This body tilts a welding robot's torch through 255°; 400 a year. The datum is where the tilt axis (y) crosses the torch axis (−z). At y −23 it meets a reducer's Ø56 output (body Ø72, eight M5 on Ø32, Ø4 pin at z −23), and at y 60.5 an Ø80 bearing shaft with a Ø60 bore (four M4 at radius 35, 32° off the x axis). The torch drive's housing joins at z −72, with M5 at x ±18, y −34 and x ±23, y 2, and Ø4 dowels at x ±22, y −20. On it stands a 40 mm square motor at y 37.2, up to z 50, its leads coming through the bearing shaft to two sockets, 12 mm wide, that stand 8 mm out on its +x side at z ±6; it slides 2 mm towards the cable to take its belt and 1 mm away to tighten it, and a lid closes over it at z 63 (M3 at x −26, y 30 and x 29, y 53). An Ø18 torch cable must swing freely along the torch axis. The fork leaves y −48 to 64; peaks are 73 N·m in tilt and 210 N·m in roll.

Cable and motor want to lie side by side between two supports. That gives two cheeks with a slot between them, joined below. The shape is hollow and moves at the arm's end, so it is an A356 sand casting with one core, machined on four sides.

The slot runs from y −14 to 11, 25 wide, and gives the cable 5 mm on the reducer's side and 2 mm on the motor's. It is open above, so the cable can swing as the joint tilts. A 12 mm bridge closes it below, with an Ø24 hole for the cable.

The near cheek leaves 9 mm of metal at the reducer's output. The M5 heads are sunk flush with the slot, where they would otherwise rub the cable. At 6 kN each and a friction of 0.15 they hold 8 × 6 × 0.15 × 16 = 115 N·m against 73.

The far cheek is a box with a 44 mm wide pocket for the motor. An Ø60 recess behind the bearing shaft lets the leads in. Above and below that recess the pocket, which ends at y 59.2, leaves only 1.3 mm of wall behind the shaft's seat, and a sand core can sit 1 mm off. The shaft bears on the solid sides, where its screws are. Were the casting located by its outside when the cheeks are milled, this wall could come down to 0.3 mm, and the motor, with 0.5 mm to spare towards the cable, could fall short of the slide that takes its belt. So it is located by its pocket, and the core's shift comes off the cheeks' 2.5 mm of stock, which still leaves 1.5 to mill.

The model, in CadQuery:

```python
"""Wrist."""

import math
import cadquery as cq

CENTRE = (0, 0)
PITCH = {3: 0.5, 4: 0.7, 5: 0.8, 6: 1, 8: 1.25, 10: 1.5, 12: 1.75}
TAP_DRILL = {3: 2.5, 4: 3.3, 5: 4.2, 6: 5, 8: 6.8, 10: 8.5, 12: 10.2}
CLEAR = {3: 3.4, 4: 4.5, 5: 5.5, 6: 6.6, 8: 9, 10: 11}
COUNTERBORE = {3: 6.5, 4: 8, 5: 10, 6: 11, 8: 15, 10: 18}
CAP = "ISO4762"
SUNK = "ISO10642"
DOWEL = "ISO2338"
LEAD_IN = 0.5
FIT = 0.04
DRAFT = 1.1
DRILL_POINT = 140


def polar(r, angle, at=CENTRE):
    return at[0] + r * math.cos(math.radians(angle)), at[1] + r * math.sin(math.radians(angle))


def ring(d, count, start=0, at=CENTRE):
    return [polar(d / 2, start + 360 * k / count, at) for k in range(count)]


class Bolts:
    """Like screws or dowels: they bear at `seat` and enter the piece that holds them at `face`."""

    def __init__(self, name, kind, size, length, axis, spots, seat, face):
        self.name = name
        self.kind = kind
        self.size = size
        self.length = length
        self.axis = axis
        self.spots = spots
        self.seat = seat
        self.face = face

    @property
    def way(self):
        return 1 if self.face > self.seat else -1

    @property
    def tip(self):
        return self.seat + self.way * self.length

    @property
    def thread_end(self):
        return self.tip + self.way * math.ceil(1.6 * PITCH[self.size])

    @property
    def drill_end(self):
        return self.tip + self.way * 2 if self.kind == DOWEL else self.thread_end + self.way * math.ceil(2 * PITCH[self.size])


class Seat:
    """A bore with a lead-in at its mouth and a flat floor."""

    def __init__(self, axis, d, mouth, floor, at=CENTRE, lead=LEAD_IN):
        self.axis = axis
        self.d = d
        self.mouth = mouth
        self.floor = floor
        self.at = at
        self.lead = lead


class Pulley:
    """An HTD pulley."""

    def __init__(self, teeth, pitch):
        self.teeth = teeth
        self.pitch = pitch


def belt_centres(small, large, length):
    rest = length - (small.teeth + large.teeth) * small.pitch / 2
    step = (large.teeth - small.teeth) * small.pitch / math.pi
    return round((rest + math.sqrt(rest ** 2 - 2 * step ** 2)) / 4, 1)


MARK_WIDTH, MARK_DEPTH, MARK_LENGTH = 4, 2, 20  # every joint is at its zero marks as drawn
J6_MOTOR_FLANGE = 40
TINE_GAP = (-63, 64)
J5_SPIGOT_D = 72
J5_OUTPUT_D = 56
J5_OUTPUT = -23
J5_OUTPUT_SCREWS = Bolts("J5 output screw", CAP, 5, 12, "Y", ring(32, 8, 22.5), J5_OUTPUT + 4, J5_OUTPUT)
J5_DOWEL = Bolts("J5 dowel", DOWEL, 4, 10, "Y", [(0, -23)], J5_OUTPUT - 5, J5_OUTPUT)
J5_BEARING, J5_BEARING_FROM, CHEEK_FAR, STUB_FROM, STUB_BORE = (80, 95, 7), TINE_GAP[1], 62, 60.5, 60  # 6716
STUB_END = J5_BEARING_FROM + J5_BEARING[2]
STUB_SCREWS = Bolts("Stub screw", CAP, 4, 16, "Y", [polar(35, a) for a in (32, 148, 212, 328)], STUB_END - 3, STUB_FROM)
J5_MARK_R = 56
CHEEK_R, CHEEK_NEAR, WRIST_SLOT, NECK_HALF, BRIDGE_TOP = 60, -46, (-14, 11), 30, -60
TOWER = (-30, 36)
TOWER_TOP = 63
WRIST_CAP = 8
WRIST_SEATS = (Seat("Y", J5_SPIGOT_D + 4, CHEEK_NEAR, J5_OUTPUT - 3), Seat("Y", J5_OUTPUT_D, J5_OUTPUT - 3, J5_OUTPUT),
               Seat("Y", J5_BEARING[0] + FIT, CHEEK_FAR, STUB_FROM), Seat("Y", STUB_BORE, STUB_FROM, 42))
WRIST_WINDOW_D = 44
WRIST_HOLE_D = 24
WRIST_HOLE_AT = (0, -1.5)
WRIST_CAP_SCREWS = Bolts("Wrist cap screw", SUNK, 3, 14, "Z", [(-26, 30), (29, 53)], TOWER_TOP + WRIST_CAP, TOWER_TOP)
HOUSING = (-72, -120)
HOUSING_DECK = -79
HOUSING_SCREWS = Bolts("Housing screw", CAP, 5, 16, "Z", [(18, -34), (-18, -34), (23, 2), (-23, 2)], HOUSING_DECK, HOUSING[0])
HOUSING_DOWELS = Bolts("Housing dowel", DOWEL, 4, 10, "Z", [(22, -20), (-22, -20)], HOUSING[0] - 4, HOUSING[0])
J6_PULLEYS = (Pulley(20, 3), Pulley(44, 3))
J6_BELT = 174
J6_MOTOR_AT = (0, belt_centres(*J6_PULLEYS, J6_BELT))


def block(x0, x1, y0, y1, z0, z1):
    return cq.Workplane("XY").box(x1 - x0, y1 - y0, z1 - z0, centered=False).translate((x0, y0, z0))


def turned(axis, outside, spots=(CENTRE,)):
    """Revolves a run of (diameter, station) points, at each spot."""
    run = [(0, outside[0][1])] + outside + [(0, outside[-1][1])]
    profile = list(dict.fromkeys((d / 2, w) for d, w in run))
    solid = (
        cq.Workplane({"Y": "XY", "Z": "XZ"}[axis])
        .polyline(profile).close()
        .revolve(360, (0, 0, 0), (0, 1, 0))
        .val()
    )
    places = [(u, 0, v) if axis == "Y" else (u, v, 0) for u, v in spots]
    return cq.Workplane("XY").newObject([solid.translate(cq.Vector(*p)) for p in places])


def bore(s):
    way = math.copysign(s.lead, s.floor - s.mouth)
    return turned(s.axis, [(s.d + 2 * s.lead, s.mouth), (s.d, s.mouth + way), (s.d, s.floor)], [s.at])


def drill_point(d):
    return d / 2 / math.tan(math.radians(DRILL_POINT / 2))


def tap(bolts):
    """The blind threads that take these screws."""
    core = TAP_DRILL[bolts.size]
    return turned(bolts.axis, [(bolts.size, bolts.face), (bolts.size, bolts.thread_end), (core, bolts.thread_end), (core, bolts.drill_end),
                               (0, bolts.drill_end + bolts.way * drill_point(core))], bolts.spots)


def clear(bolts, counterbore):
    """The holes that these screws pass, counterbored from a station."""
    hole, head = CLEAR[bolts.size], COUNTERBORE[bolts.size]
    return turned(bolts.axis, [(head, counterbore), (head, bolts.seat), (hole, bolts.seat), (hole, bolts.face)], bolts.spots)


def ream(dowel):
    """The blind reamed holes that hold these dowels."""
    core = dowel.size - 0.2
    return turned(dowel.axis, [(dowel.size, dowel.face), (dowel.size, dowel.tip), (core, dowel.tip), (core, dowel.drill_end),
                               (0, dowel.drill_end + dowel.way * drill_point(core))], dowel.spots)


def cheek(length):
    """A drafted cheek with its neck, from the parting towards -y."""
    r, fillet, half, foot = CHEEK_R + 1, 9, NECK_HALF + 1, HOUSING[0] - 10
    u, v = at = (NECK_HALF + 10, -60)
    lean = math.degrees(math.atan2(v, u) + math.acos((r + fillet) / math.hypot(u, v)))
    rim = polar(r, lean)
    leave = polar(-fillet, lean, at)
    middle = polar(-fillet, lean / 2, at)
    return (
        cq.Workplane("XZ")
        .moveTo(half, foot)
        .lineTo(half, v)
        .threePointArc(middle, leave)
        .lineTo(*rim)
        .threePointArc((0, r), (-rim[0], rim[1]))
        .lineTo(-leave[0], leave[1])
        .threePointArc((-middle[0], middle[1]), (-half, v))
        .lineTo(-half, foot)
        .close()
        .extrude(length, taper=DRAFT)
    )


# the casting
tower = (
    cq.Workplane("XZ")
    .center((TOWER[0] + TOWER[1]) / 2, (TOWER_TOP + 10) / 2)
    .rect(TOWER[1] - TOWER[0] + 2, TOWER_TOP + 10)
    .extrude(CHEEK_FAR, taper=DRAFT)
    .mirror("XZ")
)
wrist = (
    cheek(-CHEEK_NEAR)
    .union(cheek(CHEEK_FAR).mirror("XZ"))
    .union(tower)
    .intersect(block(-100, 100, -100, 100, HOUSING[0], TOWER_TOP))
)

# the room inside
half, y = J6_MOTOR_FLANGE / 2 + 2, J6_MOTOR_AT[1]
slot = block(-100, 100, *WRIST_SLOT, BRIDGE_TOP, 100).edges("|X").fillet(4)
pocket = block(-half, half, y - half - 0.5, y + half, -100, 100).edges("|Z").fillet(3)  # the motor's pocket, which locates the casting when the cheeks are milled
sockets = block(0, half + 8, y - 12, y + 7, -16, 100).edges("|Z").fillet(3)  # way for the motor's sockets
window = turned("Y", [(WRIST_WINDOW_D, 0), (WRIST_WINDOW_D, CHEEK_FAR + 10)])
wrist = wrist.cut(slot).cut(pocket).cut(sockets).cut(window)

# seats and holes
for seat in WRIST_SEATS:
    wrist = wrist.cut(bore(seat))
wrist = (
    wrist
    .cut(clear(J5_OUTPUT_SCREWS, WRIST_SLOT[0] + 1))
    .cut(ream(J5_DOWEL))
    .cut(tap(STUB_SCREWS))
    .cut(turned("Z", [(WRIST_HOLE_D, HOUSING[0]), (WRIST_HOLE_D, BRIDGE_TOP + 6)], [WRIST_HOLE_AT]))
    .cut(tap(HOUSING_SCREWS))
    .cut(ream(HOUSING_DOWELS))
    .cut(tap(WRIST_CAP_SCREWS))
)

# half of the joint's zero mark: at zero a gauge key enters both halves
notch = (
    cq.Workplane("XZ", origin=(0, CHEEK_FAR, 0))
    .center(-J5_MARK_R - MARK_LENGTH / 2, 0)
    .slot2D(MARK_LENGTH + MARK_WIDTH, MARK_WIDTH)
    .extrude(MARK_DEPTH)
)

result = wrist.cut(notch)
```
